We need the piece that holds the feed motor on the feeder's side plate, in line with the driven axle, with a slip clutch hidden inside.

Zero is the plate's outer face. A bearing housing, 37.95 mm across and true to the axle, stands 12 mm proud of it. The clutch is 36 mm across, turns, and lies between 14 and 55.5 mm. The motor's plain round body, 39.95 mm across, begins at 56 mm and has no flange or threads. The plate has three M6 studs on a 66 mm circle, and their nuts must be reachable with the motor in place.

The clutch passes 12.5 N m either way. The motor weighs 1.35 kg, centred about 134 mm out. Spray and vibration; 40 a year.

Alignment comes first, because the clutch cannot take up much. The part is turned from 6061. Its bores share one axis if they are cut in one clamping from the flange's end, the motor's bore with a back-boring bar. A 38 H7 bore slips over the proud bearing housing with 0.05 to 0.075 mm of play, so the mount sits at most 0.038 mm off the axle; a 38.1 mm bore would have 0.15 mm of play and let it sit 0.075 mm off. A 37 mm bore clears the clutch by 0.5 mm all round, and a 40 mm bore, 26 mm long, takes the motor.

The plain body has to be gripped. Four M8 set screws in two rows, from two directions at right angles, push it against the opposite wall. The collar there is 64 mm across, so its 12 mm wall gives the screws full thread.

The flange is 80 mm across and 8 mm thick. Each stud sees 12.5 / (3 × 0.033) = 126 N from the torque. Between flange and collar the barrel narrows to 50 mm for 48 mm of length. That leaves 6.5 mm of wall, or 6 mm at the foot, where the bearing housing's bore is wider, and room to bring nuts and a spanner in from the side.

The part in build123d (millimetres):

```python
"""Motor mount. The plate's outer face, which is zero in the brief, lies at z = 32 here, and z runs toward the motor."""

import math
from build123d import *

X, Y, Z = Vector(1, 0, 0), Vector(0, 1, 0), Vector(0, 0, 1)
CUT = Mode.SUBTRACT
LEAD_IN = 0.5  # chamfer on turned edges and on the mouths of seats
CLEAR = {3: 3.4, 4: 4.5, 5: 5.5, 6: 6.6, 8: 9, 10: 11}
SIDE_Y = (20, 32)
CUP_D = 38  # H7: this bore centres the mount on the bearing housing, which is 37.95
CUP_LARGE_END = 44
CLUTCH_D = 36
MOUNT_D, MOUNT_FLANGE, MOUNT_FLANGE_T, MOUNT_PCD, MOUNT_COLLAR, MOUNT_END, MOUNT_SET_Y = 50, 80, 8, 66, 64, 114, (95, 107)
FEED_MOTOR_D = 40
FEED_MOTOR_Y = (88, 244)


def frame(at, way=Z, across=None):
    return Plane(origin=at, z_dir=way, x_dir=across).location


def ring_of(d, angles, z=0, about=(0, 0)):
    return [(about[0] + d / 2 * math.cos(math.radians(a)), about[1] + d / 2 * math.sin(math.radians(a)), z) for a in angles]


def rod(d, length, spots=((0, 0, 0),), way=Z, mode=Mode.ADD):
    with Locations(*[frame(spot, way) for spot in spots]):
        Cylinder(d / 2, length, align=(Align.CENTER, Align.CENTER, Align.MIN), mode=mode)


def drill(d, depth, spots, way=-Z):
    rod(d, depth, spots, way, CUT)


def outline(corners, plane=Plane.XY):
    """A sketch through corners (u, v) or (u, v, radius)."""
    with BuildSketch(plane) as sketch:
        points = [c[:2] for c in corners]
        turning = sum(a[0] * b[1] - a[1] * b[0] for a, b in zip(points, points[1:] + points[:1]))
        Polygon(*(points if turning > 0 else points[::-1]), align=None)
        for u, v, radius in (c for c in corners if len(c) == 3 and c[2]):
            fillet(sketch.vertices().sort_by_distance((u, v, 0))[0], radius)
    return sketch.sketch


def turned(outside, inside=None, edge=LEAD_IN):
    """Revolves about z. A contour is its first z, then a row (d, z) for each step or (d, d, z) for each cone. Square edges are chamfered."""

    def points(rows):
        z, out = rows[0], []
        for *d, end in rows[1:]:
            out += [Vector(d[0] / 2, z), Vector(d[-1] / 2, end)]
            z = end
        return out

    ring = points(outside) + points(inside or [outside[0], (0, outside[-1][-1])])[::-1]
    ring = [p for p, q in zip(ring, ring[1:] + ring[:1]) if (p - q).length > 1e-6]
    corners = []
    for a, b, c in zip(ring[-1:] + ring, ring, ring[1:] + ring[:1]):
        u, v = b - a, c - b
        square = b.X > 0 and u.cross(v).Z > 0 and abs(u.dot(v)) < 1e-6 and min(u.length, v.length) > 3.7 * edge > 0
        corners += [b - u.normalized() * edge, b + v.normalized() * edge] if square else [b]
    revolve(outline([(p.X, p.Y) for p in corners], Plane.XZ), Axis.Z)


THIRDS = (0, 120, 240)

with BuildPart() as mount:
    turned([SIDE_Y[1], (MOUNT_FLANGE, SIDE_Y[1] + MOUNT_FLANGE_T), (MOUNT_D, FEED_MOTOR_Y[0]), (MOUNT_COLLAR, MOUNT_END)],
           [SIDE_Y[1], (CUP_D, CUP_LARGE_END + 1), (CLUTCH_D + 1, FEED_MOTOR_Y[0]), (FEED_MOTOR_D, MOUNT_END)])
    drill(CLEAR[6], MOUNT_FLANGE_T, ring_of(MOUNT_PCD, THIRDS, SIDE_Y[1]), Z)
    for way in (X, Y):
        drill(8, MOUNT_COLLAR / 2, [Z * y for y in MOUNT_SET_Y], way)

result = mount.part
```
